This bar hangs under the right edge of a stage's moving plate and is the fixed reference for its 55 mm front-back travel; an adjustable bar opposite takes out the play. In mm right of and behind the plate's centre, heights above the microscope stand: 3 mm balls at 64.5, 3.25 high, reach from −51.5 to 69 and run on 1.1 mm triangular wires bonded into the bar, with the base's side at 64; the plate's underside is 8 high, its side edge at 90, its front and rear edges at ±77.5, its corners 2.5 in radius, with M4 threads at (80, ±22.5) and (80, ±67.5), a 2 mm dowel hole at (86, 60) and a dowel slot at (86, −60); a pinion 11.1 mm across turns at (69, 66), from 6.9 high upward. A forced drive loads the ball row with 60 N up or down, and nothing may rub on the stand; 1,000 a year, indoors.

The bar fills the space between stand and plate: 7.5 mm thick, so that it clears the stand by 0.5 mm, and 25 mm wide, flush with the plate's edge. It is milled from aluminium 6061-T6 and anodised black.

Its inner face stands 1 mm from the base and has a groove 3.2 mm high and 1.1 mm deep for two hard wires. Holes at the groove's ends take pins, 141 mm apart between faces, which stop the wires.

Four M4 screws enter from below. Their 3.1 mm heads sit in counterbores 3.5 mm deep and cannot scrape the stand. Screw clearance alone would leave the direction of travel to chance, so two 2 mm dowels, 120 mm apart, set it.

The pinion reaches 1.1 mm below the bar's top face. A pocket 13 mm wide and 1.8 mm deep, open to the inner side, gives it 0.7 mm of room underneath and still leaves 1.3 mm of metal over the groove.

The part in CadQuery (millimetres):

```python
"""Right guide. The origin is 65 mm right of the plate's centre and 0.5 mm above the stand."""

from math import cos, radians
import cadquery as cq

WIDTH = 180
DEPTH = 155
CORNER = 2.5
CLEAR = {2: 2.4, 2.5: 2.9, 3: 3.4, 4: 4.5}
PAN = {2: (4.5, 3.2), 2.5: (5.5, 2), 3: (6.5, 2.5), 4: (8.5, 3.5)}  # counterbore and its depth
PIN_D = 2
PIN_L = 6
BALL_D = 3
WIRE_LEG = 1.1
GAP = 1
GROOVE_H = BALL_D * cos(radians(45)) + WIRE_LEG
GROOVE_DEPTH = (GROOVE_H - GAP) / 2
DISC_D = 20  # the keyseat cutter, which runs out at the grooves' ends
Y_GROOVE_L = DEPTH - 12
STOP_PIN_DEPTH = PIN_L + 1
Y_ROW_Z = 3.25
KNOB_X, KNOB_Y = 69, 66
BASE_W = 128
Y_GUIDE_X = BASE_W / 2 + GAP
Y_GUIDE_Z = 0.5
MID_Z = 8
Y_GUIDE_W = WIDTH / 2 - Y_GUIDE_X
Y_GUIDE_T = MID_Z - Y_GUIDE_Z
GUIDE_SCREW_X, GUIDE_SCREWS = 80, (-67.5, -22.5, 22.5, 67.5)
RIGHT_DOWELS = [(86, -60), (86, 60)]
POCKET_D, Y_POCKET_Z = 13, 6.2  # room for the pinion


def reamed(body, plane, points, depth):
    """A blind hole for a pin, drilled a little deeper."""
    return (
        body.copyWorkplane(cq.Workplane(plane))
        .pushPoints(points)
        .hole(PIN_D, depth)
        .pushPoints(points)
        .hole(PIN_D - 0.2, depth + 0.5)
    )


def disc_cut(centre, length, width, rotation=0):
    """What a disc cutter takes out along a straight line."""
    return (
        cq.Workplane("XY", origin=centre)
        .slot2D(length + DISC_D, DISC_D, rotation)
        .extrude(width / 2, both=True)
    )


def race_groove(body, z, length):
    """A groove about a point on its face, with the holes for its stop pins."""
    body = body.cut(disc_cut((GROOVE_DEPTH - DISC_D / 2, 0, z), length, GROOVE_H, 90))
    return reamed(body, "ZY", [(z, -length / 2), (z, length / 2)], STOP_PIN_DEPTH)


def y_guide():
    """Its grooved face lies on x = 0."""
    body = (
        cq.Workplane("XY")
        .box(Y_GUIDE_W, DEPTH, Y_GUIDE_T, centered=(False, True, False))
        .edges("|Z and >X")
        .fillet(CORNER)
    )
    body = race_groove(body, Y_ROW_Z - Y_GUIDE_Z, Y_GROOVE_L)
    # screws from below: on this plane the first coordinate is y, the second x
    return (
        body.copyWorkplane(cq.Workplane("YX"))
        .pushPoints([(y, GUIDE_SCREW_X - Y_GUIDE_X) for y in GUIDE_SCREWS])
        .cboreHole(CLEAR[4], *PAN[4])
    )


pocket = (
    cq.Workplane("XY", origin=(0, KNOB_Y, Y_POCKET_Z - Y_GUIDE_Z))
    .slot2D(2 * (KNOB_X - Y_GUIDE_X) + POCKET_D, POCKET_D)
    .extrude(Y_GUIDE_T)
)

guide = (
    y_guide()
    .cut(pocket)
    .copyWorkplane(cq.Workplane("XY", origin=(0, 0, Y_GUIDE_T)))
    .pushPoints([(x - Y_GUIDE_X, y) for x, y in RIGHT_DOWELS])
    .hole(PIN_D)
)

result = guide
```
